The last station of a strip-fed die cuts out an oval flange, and this punch does the cutting. Twenty a year. Datum: the flange's centre, y along its length, mm.

- Flange and die opening: R26 sides about the centre, R13 ends about y ±35, joined by tangents. Sheet 1.5, mild steel, 280 MPa.
- Cutting clearance 0.12 a side; the punch enters the die by 1 at the bottom of the stroke.
- There the hard plate that backs the punch is 99 above the die face. That plate is 14 thick and has 9 mm holes at y ±36 for M8 screws from above.
- Windows in a 29 thick holder and in the strip's clamping pad follow the punch with 0.03 a side.
- Two sprung pins at y ±22 keep the blank from sticking: ø6 shank, ø9 head, 1.5 proud, 20 guided; springs ø9, 75 long above the heads.
- Load 152 kN in cutting and 12 kN in stripping, up to 100 strokes a minute.
- The end face is reground.

The die opening gives the flange its size, so the punch is the flange's outline less 0.12 mm a side. Its length is 99 + 1 = 100 mm.

The section is the same all the way up. The wire can then cut the whole outline after hardening, regrinding never changes the size, and the punch slides through holder and pad. D2 holds its edge on mild steel. Screw holes and pin bores are drilled and tapped while it is soft.

The weakest section, across the threads and spring pockets, is about 3,170 mm², so 152 kN gives 48 MPa. Two M8 threads at y ±36 take the stripping pull, 6 kN each. They are 18 mm deep, and a 30 mm screw reaches in 16 mm.

The pins run in 6.2 mm holes for the lowest 20 mm. Above that, 10 mm pockets take heads and springs and are closed by the backing plate. Threads and pockets stay 5 mm apart.

The part in CadQuery (millimetres):

```python
"""Blanking punch."""

import math
import cadquery as cq


def two(x, y):
    return [(x, -y), (x, y)]


PITCH = {8: 1.25, 10: 1.5, 12: 1.75, 16: 2, 20: 2.5}
CORE = {8: 6.8, 10: 8.5, 12: 10.2, 16: 14, 20: 17.5}
THREAD = {8: 18, 10: 25, 12: 28, 16: 38, 20: 35}  # depth of full thread
RUNOUT = 2  # pitches of drilled hole under a blind thread
SHEET = 1.5
CLEARANCE = 0.08 * SHEET  # a side
FLANGE_R = 26
FLANGE_END_R = 13
FLANGE_HOLE_Y = 35
FLANK = math.asin((FLANGE_R - FLANGE_END_R) / FLANGE_HOLE_Y)
PUNCH_L = 100
PUNCH_SCREW_Y, EJECTOR_Y = 36, 22
EJECTOR_GUIDE = 20
EJECTOR_POCKET = 10
EJECTOR_HOLE = 6.2


def flange_outline(offset):
    """The flange's outline, grown by offset."""
    r, end = FLANGE_R + offset, FLANGE_END_R + offset
    x, y = r * math.cos(FLANK), r * math.sin(FLANK)
    end_x, end_y = end * math.cos(FLANK), FLANGE_HOLE_Y + end * math.sin(FLANK)
    return (
        cq.Workplane("XY")
        .moveTo(x, y)
        .lineTo(end_x, end_y)
        .threePointArc((0, FLANGE_HOLE_Y + end), (-end_x, end_y))
        .lineTo(-x, y)
        .threePointArc((-r, 0), (-x, -y))
        .lineTo(-end_x, -end_y)
        .threePointArc((0, -FLANGE_HOLE_Y - end), (end_x, -end_y))
        .lineTo(x, -y)
        .threePointArc((r, 0), (x, y))
        .close()
    )


result = (
    flange_outline(-CLEARANCE)
    .extrude(PUNCH_L)
    .faces(">Z")
    .workplane(origin=(0, 0, PUNCH_L))
    .pushPoints(two(0, PUNCH_SCREW_Y))
    .cboreHole(CORE[8], 8, THREAD[8], THREAD[8] + RUNOUT * PITCH[8])
    .faces(">Z")
    .workplane(origin=(0, 0, PUNCH_L))
    .pushPoints(two(0, EJECTOR_Y))
    .cboreHole(EJECTOR_HOLE, EJECTOR_POCKET, PUNCH_L - EJECTOR_GUIDE)
)
```
